- Joins a swivelling pad to the tip of a clamp jaw, for good.
- The pad has two ears, each 2.5 mm thick with a 6 mm hole, standing 7 mm apart inside.
- Towards the pad's face, each ear is flat outside for only 4.5 mm from the hole's centre, then bends outward; the pin's ends must stay on the flat.
- Between them is a jaw tip 6 or 6.3 mm thick, also with a 6 mm hole; one pin should suit both.
- The pad has to rock by hand after fitting, with no adjustment.
- Clamping load: 2 kN across the pin, shared by the ears.
- Works close to weld spatter.
- 40,000 needed yearly, two per clamp.

The load is light for a 6 mm hole, so a soft rivet will do, and it can be rolled over cold. I head it from C10C wire and zinc plate it.

The shank is 5.85 mm, for 0.15 mm of play. Shear is only 1000 / 26.9 = 37 MPa. Bending matters more, because the thinner jaw can leave 0.5 mm of gap on each side: 1000 × (1.25 + 0.5 + 1.5) / 19.7 = 165 MPa, against a yield of about 300 as headed.

The ears measure 12 mm over their outsides and the grip is 12.1 mm. That 0.1 mm of end play keeps the rolled end from squeezing the ears onto the jaw.

As set, the hollow is 4.2 mm across and 0.6 mm deep at its rim, which leaves the pin solid between the ears. The blank's hollow is deeper: the rolled end takes 30.6 mm³ of metal and the tube's section is 13.0 mm², so the tube must stand 30.6 / 13.0 = 2.35 mm past the grip before rolling. I head the hollow 2.95 mm deep.

The model, in FreeCAD:

```python
"""Pad rivet."""

import math

import FreeCAD as App
import Part
from FreeCAD import Vector

JAW_T = 6
FIXED_JAW_T = JAW_T + 0.3  # the thicker of the two jaw tips
PAD_PIVOT_D = 6
PLAY = 0.15
EAR_T = 2.5
EAR_GAP = FIXED_JAW_T + 0.7  # between a pad's ears; welded and plated, they still swing free on the thicker jaw
EAR_Z = EAR_GAP / 2 + EAR_T
END_PLAY, HOLLOW_DEPTH = 0.1, 0.6  # they leave the joints free, and are solid where they are sheared
PAD_RIVET = (PAD_PIVOT_D - PLAY, EAR_Z + END_PLAY / 2, 8.7, 1.6, 4.2)


def hollow_rivet(shank, grip, head, high, hollow):
    """Semi-tubular, as set, with the rolled end up."""
    rim, floor = -grip - high / 3, grip - HOLLOW_DEPTH
    dome = rim + grip + high
    dome_r = ((head / 2) ** 2 + dome**2) / (2 * dome)
    bottom = Vector(0, 0, -grip - high)
    dome_mid = Vector(head / 4, 0, bottom.z + dome_r - math.sqrt(dome_r**2 - (head / 4) ** 2))
    rolled_mid = Vector((head + hollow) / 4, 0, grip + (head - hollow) / 5)
    side = Part.makePolygon([
        Vector(head / 2, 0, rim),
        Vector(head / 2, 0, -grip),
        Vector(shank / 2, 0, -grip),
        Vector(shank / 2, 0, grip),
        Vector(head / 2, 0, grip),
    ])
    bore = Part.makePolygon([
        Vector(hollow / 2, 0, grip),
        Vector(hollow / 2, 0, floor),
        Vector(0, 0, floor - hollow / 8),
        bottom,
    ])
    dome_arc = Part.Arc(bottom, dome_mid, Vector(head / 2, 0, rim)).toShape()
    rolled_arc = Part.Arc(Vector(head / 2, 0, grip), rolled_mid, Vector(hollow / 2, 0, grip)).toShape()
    profile = Part.Wire([dome_arc] + side.Edges + [rolled_arc] + bore.Edges)
    return Part.Face(profile).revolve(Vector(0, 0, 0), Vector(0, 0, 1), 360)


result = hollow_rivet(*PAD_RIVET)
Part.show(result)
```
